We need a piece that ties a robot's front plate to its belly tray, one in each front corner. Datum: the inside corner where the inner face of the tray's upright wall, carried down, meets the top of the front plate's flange, level with the front plate's inner face. The wall is 3 mm thick and has a 6 mm hole 13 aft and 15 up. The flange lies on the tray's floor, 6 mm together, with a 6 mm hole 13 aft and 12 in from the wall. Both holes are for M5 x 12 cap screws put in from outside. The plate's bend takes up the first 3 mm aft, the hull begins at 28 aft, and the wall runs from 4 to 25 up. If the robot drives its front plate against a low block, each corner takes about 120 N. It gets hosed down. 40 a year.

Two threads at right angles, in a piece that fills the corner: that is a plain block, sawn from 6061 bar and drilled in a jig. Nothing here is worth a milling set-up.

It measures 20 x 18 x 21 mm. The 18 mm lie from 4 to 22 mm aft, clear of the plate's bend and of the hull. Both threads are M5. The one from below is 7.5 mm deep, for the 6 mm of screw that comes through tray and flange. The one from the side is 10.5 deep, for 9 mm of screw.

The two holes cross in plan, so the height matters. The lower hole's point ends 10.3 mm up and the side hole's drill passes from 12.9 up, which leaves 2.6 mm of metal between them. Above the side thread 3.5 mm remain. At 120 N an M5 screw sees under 10 MPa in shear, so the size comes from the holes and not from the load.

The model, in FreeCAD:

```python
"""Corner block. Ties the front plate to the belly tray. The origin is 13 mm aft of the brief's datum; x points out through the wall, z up."""

import FreeCAD as App
import Part
from FreeCAD import Vector

DOWN = Vector(0, 0, -1)
OUT = Vector(1, 0, 0)
PITCH = {3: 0.5, 4: 0.7, 5: 0.8, 6: 1, 8: 1.25, 10: 1.5, 12: 1.5, 20: 1.5}
THICK_SHEET = 3
HULL_Z = 40
BELLY_X = 135
BLOCK = (20, 18, 21)
BLOCK_SCREW_X = 120
BLOCK_SCREW_Z = 58
BLOCK_X, BLOCK_Z = BELLY_X - THICK_SHEET, HULL_Z + THICK_SHEET
# mouth, the way it opens, thread, length of thread
BLOCK_TAPS = [
    (Vector(BLOCK_SCREW_X - BLOCK_X, 0, 0), DOWN, 5, 7.5),
    (Vector(0, 0, BLOCK_SCREW_Z - BLOCK_Z), OUT, 5, 10.5),
]


def drill_depth(m, depth):
    return round(depth + 1.5 * PITCH[m] + 0.3, 1)


def tap_drill(m):
    return {8: 6.8}.get(m, m - PITCH[m])


def tapped(taps, point=0.6):
    """Cutters for blind threads, with the tap drill's hole under them. point: the height of its cone over its radius."""
    cutters = []
    for at, way, m, depth in taps:
        core, deep = tap_drill(m) / 2, drill_depth(m, depth)
        inward = way * -1
        thread = Part.makeCylinder(m / 2, depth + 1, at + way, inward)
        drill = Part.makeCylinder(core, deep, at, inward)
        tip = Part.makeCone(core, 0, point * core, at + inward * deep, inward)
        cutters.append(thread.multiFuse([drill, tip]).removeSplitter())
    return cutters


block = Part.makeBox(*BLOCK, Vector(-BLOCK[0], -BLOCK[1] / 2, 0))
for cutter in tapped(BLOCK_TAPS):
    block = block.cut(cutter)

result = block
Part.show(result)
```
